A solid rubber tyre, 280 mm across and 70 mm wide, is bonded to this part, which joins it to the wheel shaft of an outdoor robot for areas with explosive gas, and must be earthed through that shaft; the tyre's seat is 190 mm in diameter and opens to 199 mm over its outermost 4 mm. The shaft ends in a flange 118 mm across with a 59.9 mm pilot, 6 mm long, and four M10 threads on a 100 mm circle, and from the flange's face the tyre reaches 57.5 mm inward and 12.5 mm outward. Screw heads on the fixed hub reach out to 145 mm diameter inside the wheel, the wheel bolts' 6.4 mm heads must not stand out past the tyre, and each of the 480 wheels a year carries 638 N, or 1.9 kN in a jolt, and takes a side push of 574 N at the ground.

The bolt heads fix the disc: with 12.5 mm to the tyre's outer face and heads of 6.4 mm, the web can be 6 mm thick. The side push at 140 mm radius is 80 Nm. Round the flange's edge that is 7.3 N/mm, and over the 30 mm of free web it gives about 37 MPa, small for 6061-T6. A jolt of 1.9 kN acts 25.5 mm beside the web and bends it less, with 49 Nm.

The band under the tyre has a 6 mm wall, so its inside is 178 mm, well clear of the hub's screws. A lip 4 mm high and 4 mm wide at the outer edge fills the tyre's step. The tyre is pushed on from the inner side against it, so it can't creep outward if the bond weakens.

The rim is turned from a sawn slice in two chuckings and then drilled. Much metal goes to chips, but 480 a year need no casting pattern. It is anodised, but the coat is masked under the head of one wheel bolt, which earths the rim to the shaft; a rim insulated by its coat could charge up and spark.

CAD program (build123d, mm):

```python
"""Rim. Its z points outward along the axle, and the face of the shaft's flange lies at z = 87.5."""

from math import cos, radians, sin
from build123d import *

CLEAR = {3: 3.4, 4: 4.5, 5: 5.5, 6: 6.6, 8: 9, 10: 11, 12: 13.5, 16: 16.5}
LEAD_IN = 0.5
TYRE_W = 70
OVER_TYRES = 700
RIM_D, RIM_WALL, RIM_WEB, RIM_LIP = 190, 6, 6, 4
WHEEL_PCD, WHEEL_PILOT = 100, 60  # the shaft's flange has 4 x M10 on PCD 100
FRAME_X = 250
SHAFT_FLANGE_Z = (77.5, 87.5)
RIM_END = OVER_TYRES / 2 - FRAME_X


def at(origin, way=(0, 0, 1), x=None):
    """A place whose z points that way. A screw and its hole share one, with z out of the work."""
    return Plane(origin, x_dir=x, z_dir=way).location


def circle(d, count, z=0, start=0, up=1):
    return [at((d / 2 * cos(a), d / 2 * sin(a), z), (0, 0, up), (1, 0, 0)) for a in (radians(start + 360 * k / count) for k in range(count))]


DOWNWARD = (Align.CENTER, Align.CENTER, Align.MAX)


def outline(points):
    return Face(Wire.make_polygon([Vector(*p) for p in points]))


def section(*steps):
    """The half section of a round piece, from corners (diameter, z) or (diameter, z, chamfer)."""
    ring, points = [Vector(s[0] / 2, 0, s[1]) for s in steps], []
    for k, (step, p) in enumerate(zip(steps, ring)):
        points += [p + (q - p).normalized() * step[2] for q in (ring[k - 1], ring[(k + 1) % len(ring)])] if len(step) > 2 else [p]
    return outline(points)


def holes(places, d, depth):
    with Locations(*places):
        Cylinder(d / 2, depth, align=DOWNWARD, mode=Mode.SUBTRACT)


start, web, well = RIM_END - TYRE_W, SHAFT_FLANGE_Z[1], RIM_D - 2 * RIM_WALL
with BuildPart() as rim:
    revolve(section((RIM_D, start, 1), (RIM_D, RIM_END - RIM_LIP), (RIM_D + 2 * RIM_LIP, RIM_END - RIM_LIP), (RIM_D + 2 * RIM_LIP, RIM_END, 1), (well, RIM_END, 1), (well, web + RIM_WEB, 4),
                    (WHEEL_PILOT, web + RIM_WEB, LEAD_IN), (WHEEL_PILOT, web, LEAD_IN), (well, web, 6), (well, start, 1)), Axis.Z)
    holes(circle(WHEEL_PCD, 4, web + RIM_WEB, 45), CLEAR[10], RIM_WEB)

result = rim.part
```
